A small gear motor raises a cleaning tool through a crank and a link. Design the crank; each robot has two, so 4,000 a year.

Datum: the motor's mounting face and its shaft axis. The shaft is 8 mm, with a flat that leaves 7 mm, and ends 15 mm from the face. Screw heads reach 4.7 mm from the face, and the crank must clear them.

The link runs on a bought shoulder screw with a 6 mm shoulder and an M5 thread 9.5 mm long. That pin has to move the link up and down by 32 mm while the shaft turns 115°, equally above and below the horizontal.

An inductive sensor, good for any metal at up to 2 mm, must notice when the tool is nearly up. Its face is 24 mm from the shaft axis, on the side away from the pin, and it covers 2.5 to 9.9 mm from the mounting face. The pin normally carries 29 N. If the tool jams, the motor gives 7 N m.

The stroke and angle give the radius: 16 mm / sin 57.4° = 19 mm.

The shoulder screw sets the thickness. Its 9.5 mm of thread wants 10 mm of metal, and a nut behind would hit the motor's screws. The crank starts 5.2 mm from the mounting face, 0.5 mm clear of the heads.

The hub is 20 mm across with an 8 mm bore. An M4 set screw from the side bears on the shaft's flat. A jam puts 7 N m on the section through the bore and the set screw's hole, which stays under 20 MPa, so strength doesn't size the arm. The set screw's hold on the flat is the weak link in a jam and needs a test.

Opposite the pin a tail with a 5 mm end radius reaches 23 mm from the axis and passes the sensor at 1 mm. That saves a separate flag.

Aluminium 6061-T6 is strong enough and quick to mill. The outline is cut from flat bar in two set-ups.

The model, in build123d:

```python
"""Crank."""

import functools
from math import asin, cos, radians, sin, tan
from build123d import *

DRAFT = 1
CRANK_R = 19
CRANK_T = 10
CRANK_HUB = 10
CRANK_END = 7
CRANK_TAIL = (18, 5)
AFT = (0, 1, 0)


def slope(angle):
    return tan(radians(angle))


def facing(at, way):
    """A plane at a point, looking one way; its x lies along x, or along y where it looks along x."""
    return Plane(at, x_dir=(0, way[0], 0) if abs(way[0]) > 0.9 else (1, 0, 0), z_dir=way)


def peg(at, way, d, length, angle=DRAFT):
    return Solid.make_cone(d / 2, d / 2 - length * slope(angle), length, facing(at, way)) if angle else Solid.make_cylinder(d / 2, length, facing(at, way))


def holes(places, d, depth=12):
    """Round holes at seats, reaching depth to both sides."""
    with Locations(*places):
        Cylinder(d / 2, 2 * depth, mode=Mode.SUBTRACT)


def belt_outline(big, small, span):
    """Two circles along x and the tangents between them."""
    a = asin((big - small) / span)
    p, q = (big * sin(a), big * cos(a)), (span + small * sin(a), small * cos(a))
    return Face(Wire([Edge.make_line((p[0], -p[1]), (q[0], -q[1])), Edge.make_three_point_arc((q[0], -q[1]), (span + small, 0), q),
                      Edge.make_line(q, p), Edge.make_three_point_arc(p, (-big, 0), (p[0], -p[1]))]))


def crank_outline():
    return (belt_outline(CRANK_HUB, CRANK_END, CRANK_R) + Rot(0, 0, 180) * belt_outline(CRANK_HUB, CRANK_TAIL[1], CRANK_TAIL[0])).face()


@functools.cache
def make_crank():
    """Its tail passes the home sensor. Its back lies on z = 0, which is 5.2 mm from the motor's mounting face; z is the shaft's axis and points away from the motor."""
    with BuildPart() as crank:
        extrude(crank_outline(), CRANK_T)
        holes([Pos()], 8)
        holes([Pos(CRANK_R, 0)], 5)  # M5
        add(peg((0, 0, CRANK_T / 2), AFT, 4, 20, 0), mode=Mode.SUBTRACT)  # M4 set screw
    return crank.part


result = make_crank()
```
